Inside a robot joint, the motor's rotor needs a hollow shaft. It turns at up to 2,400 rpm and carries 1.25 N m, about 2.1 at peak; 800 a year.

Positions are z from the joint's output face, rearward. A 10 mm tube that turns slowly with the joint's output runs through the middle. On the shaft, from the front:
- a 13 mm shaft seal, z = 16.5 to 19.5;
- the sun gear, bore 14 with a flat 6.5 from the axis, to z = 31.5;
- a 15 mm seal, z = 32.5 to 35.5;
- a ball bearing, bore 15, z = 36.3 to 41.3;
- a brake disc at z = 44.3 to 46, bore 21 with two flats 18 apart, free to float;
- the rotor, bore 40, from z = 47.9, bonded;
- a second bearing, bore 15, z = 68.5 to 73.5, then a magnet ring, bore 15.

The brake's fixed plate, bore 42.8, surrounds the shaft from z = 46 to 47.5. Both seals keep grease in and rub all the time.

Two rubber lips run on this shaft at up to 2,400 rpm, and bare aluminium would wear under them. Steel would last, but it is nearly three times as heavy and the rotor's seat is almost 40 mm across. So it is 7075-T6, turned and hard anodised.

It is 58.5 mm long with an 11 mm bore, 0.5 mm clear of the tube. The diameters step up from the front to a 42 mm collar, which stops the rotor and passes inside the brake's plate with 0.4 mm to spare. From there they step down again, so every part slides on from one end or the other.

One milled flat drives the sun and leaves a wall of just under 1 mm beside the bore. Two flats, 17.95 mm apart, drive the disc and let it float.

The model, in CadQuery:

```python
"""Large rotor shaft. Hard anodised, for the two seals that run on it."""

import cadquery as cq

SLIP, BOND = 0.04, 0.05  # on the diameter: off a pilot, and room for retaining compound


class Large:
    """A hollow joint module. z = 0 is the output face, and z runs to the rear"""
    length = 90
    roller = (50, 66, 8)  # crossed roller bearing: bore, outside, width
    retainer_t = 5
    gears = (18, 6)  # the reducer's length, and its output ring's plate
    brake = (10.8, 1.7, 1.5)  # thickness of the magnet with its armature, of the disc, and of the end plate
    seals = ((15, 21, 3), (13, 19, 3))  # on the rotor's shaft, behind the gears and before them: bore, outside, width
    motor = (70, 18, 28, 51, 0.6, 40, 2)  # outside, stack, over the windings, stator bore, air gap, rotor bore, bare rim
    ball = (15, 24, 5)  # rotor bearings
    tube = (10, 8)
    board = (57, 1.6, 49, 2.5, 7.4)  # diameter, thickness, screw circle, thread, room above

    nose = 1  # the output stands proud of the housing
    shield_t = 1.5  # the front shield's web
    seal_lip = 0.5  # that a shaft seal is pressed against
    wave_t = 0.8  # working height of the washer that preloads the rotor's bearings
    play = 0.4  # between what turns and what stands
    pad_t = 0.5
    lid_t = 2
    roller_at = nose + retainer_t
    gear_at = roller_at + roller[2]
    shield_at = gear_at + gears[0]
    plate_end = gear_at + gears[1]
    wave_at = shield_at + seal_lip + seals[0][2]
    front_ball_at = wave_at + wave_t
    brake_at = shield_at + shield_t
    disc_seat = (ball[0] + 6, ball[0] + 3)  # on the shaft: diameter, and across its two flats
    collar_d = motor[5] + 2  # the rotor's stop
    rotor_at = brake_at + sum(brake) + play
    board_top = length - lid_t - board[4]
    board_at = board_top - board[1]
    rear_end = board_at - pad_t
    magnet_end = rear_end - 1
    magnet_at = magnet_end - 4
    rear_ball_at = magnet_at - ball[2]
    sun_seat = ball[0] - 1


SUN_FLAT = 0.5


def chamfered(points):
    """An outline of (r, z); a third number chamfers that corner."""
    out = []
    for before, here, after in zip(points[-1:] + points[:-1], points, points[1:] + points[:1]):
        corner = cq.Vector(*here[:2])
        out += [corner + (cq.Vector(*p[:2]) - corner).normalized() * here[2] for p in (before, after)] if len(here) > 2 else [corner]
    return [(p.x, p.y) for p in out]


def turn(profile):
    return cq.Workplane("XZ").polyline(chamfered(profile)).close().revolve(360, (0, 0, 0), (0, 1, 0))


def box(x, y, z):
    center = (sum(x) / 2, sum(y) / 2, sum(z) / 2)
    return cq.Workplane("XY", origin=center).box(abs(x[1] - x[0]), abs(y[1] - y[0]), abs(z[1] - z[0]))


def shaft_profile(d):
    start, bore, journal, body = d.plate_end - d.seals[1][2], d.tube[0] / 2 + 0.5, d.ball[0] / 2, (d.motor[5] - BOND) / 2
    nose, sun, disc = d.seals[1][0] / 2 - SLIP, (d.sun_seat - BOND) / 2, (d.disc_seat[0] - BOND) / 2
    shoulder, collar, body_end = d.front_ball_at + d.ball[2], d.rotor_at - 1, d.rear_ball_at - 2 * d.play
    return [(bore, start), (nose, start, 0.4), (nose, d.plate_end + 1), (sun, d.plate_end + 1, 0.3), (sun, d.shield_at - 0.5), (journal, d.shield_at - 0.5, 0.3), (journal, shoulder),
            (journal + 1, shoulder), (journal + 1, shoulder + d.play), (disc, shoulder + d.play), (disc, collar), (d.collar_d / 2, collar), (d.collar_d / 2, d.rotor_at),
            (body, d.rotor_at), (body, body_end, 0.3), (journal + 1, body_end), (journal + 1, d.rear_ball_at), (journal, d.rear_ball_at), (journal, d.magnet_at + 2, 0.3), (bore, d.magnet_at + 2)]


d = Large

shaft = turn(shaft_profile(d))
shaft = shaft.cut(box((-9, 9), (d.sun_seat / 2 - SUN_FLAT - BOND / 2, 9), (d.gear_at, d.shield_at - 0.5)))  # drives the sun
for side in (-1, 1):
    shaft = shaft.cut(box((-9, 9), (side * (d.disc_seat[1] - BOND) / 2, side * d.disc_seat[0]), (d.shield_at, d.rotor_at - 1)))  # drives the brake's disc

result = shaft
```
